- Job: one of two upright tail fins on a 70 g toy jet quadcopter. It is there for looks and carries no control surface.
- Seat: a flat foam ridge 12 mm wide. A slot in its middle is 6.3 mm deep; its floor is 28.1 × 5.6 mm and its mouth 0.2 mm larger. From the slot's ends the flat runs 19 mm forward and 17 mm aft.
- The same piece has to serve left and right, and both flanks are seen.
- Height: the packing box leaves 65 mm above the ridge.
- Loads: landing upside down after a fall of 1.5 m; knocks from children's hands.
- Mass counts: under 1 g each.
- Indoor use. 200,000 a year.

A fin that gets landed on should give and spring back, so I mould it in EPP bead foam of 40 g per litre. At roughly 9.4 cm³ it weighs 0.4 g.

It is moulded lying flat and is the same on both flanks, so one mould serves left and right and both sides carry the 0.8 mm deep panel lines. The root is 55.5 mm long and stays on the ridge. The tip is about 20 mm long and 45.5 mm up. Thickness falls from 5.5 mm at the root to 4.7 mm at the tip, and the outer edges are rounded by 1 mm.

A tab 28 mm long and 6 mm deep, as thick as the root, fills the slot with 0.05 to 0.14 mm a side for glue. Above the chamfer its two flanks give 2 × 28 × 5.2 = 291 mm² of bond. The tab's lower edges are chamfered 0.8 mm so that it finds the slot.

The model, in CadQuery:

```python
"""Fin."""

import math
import cadquery as cq

GROOVE_DEPTH = 0.8
FIN_T, FIN_TIP_T, FIN_BEVEL, FIN_CORNER = 5.5, 4.7, 1, 3
FIN = ((37.5, 0), (51.5, 45.5), (71, 45.5), (93, 0))
FIN_TAB_Y, FIN_TAB_DEPTH = (52, 80), 6
FIN_LINES = (((41.5, 1.5), (54, 41.5), (69, 41.5), (88.5, 1.5)), ((61, 41.5), (68, 14.5), (82.2, 14.5)))


def oblong(x0, x1, y0, y1):
    return [(x0, y0), (x1, y0), (x1, y1), (x0, y1)]


def lines_sketch(lines, width):
    """Panel lines, as flat strips with round ends."""
    strips = cq.Sketch()
    for line in lines:
        for (ax, ay), (bx, by) in zip(line, line[1:]):
            length = math.hypot(bx - ax, by - ay)
            angle = math.degrees(math.atan2(by - ay, bx - ax))
            strips = strips.push([((ax + bx) / 2, (ay + by) / 2)]).slot(length, width, angle)
    return strips.reset().clean()


def make_fin():
    """Lies flat: x runs aft, with the tab from 52 to 80; y is the height above the ridge, and z = 0 the middle of the thickness."""
    flank = cq.Plane(
        origin=(0, 0, FIN_T / 2),
        xDir=(1, 0, 0),
        normal=(0, (FIN_T - FIN_TIP_T) / 2, FIN[1][1]),
    )
    above = cq.Workplane(flank).rect(300, 300).extrude(2 * FIN_T)
    tab = cq.Workplane("XY").polyline(oblong(*FIN_TAB_Y, -FIN_TAB_DEPTH, 0)).close().extrude(FIN_T / 2)
    grooves = (
        cq.Workplane(flank)
        .workplane(offset=-GROOVE_DEPTH)
        .placeSketch(lines_sketch(FIN_LINES, 1.2))
        .extrude(2 * GROOVE_DEPTH)
    )
    return (
        cq.Workplane("XY")
        .polyline(FIN[::-1])
        .close()
        .extrude(FIN_T)
        .edges("|Z and >Y")
        .fillet(FIN_CORNER)
        .cut(above)
        .faces(">Z")
        .edges("not <Y")
        .fillet(FIN_BEVEL)
        .union(tab)
        .faces("<Y")
        .edges("not <Z")
        .chamfer(0.8)
        .cut(grooves)
        .mirror("XY", union=True)
    )


result = make_fin()
```
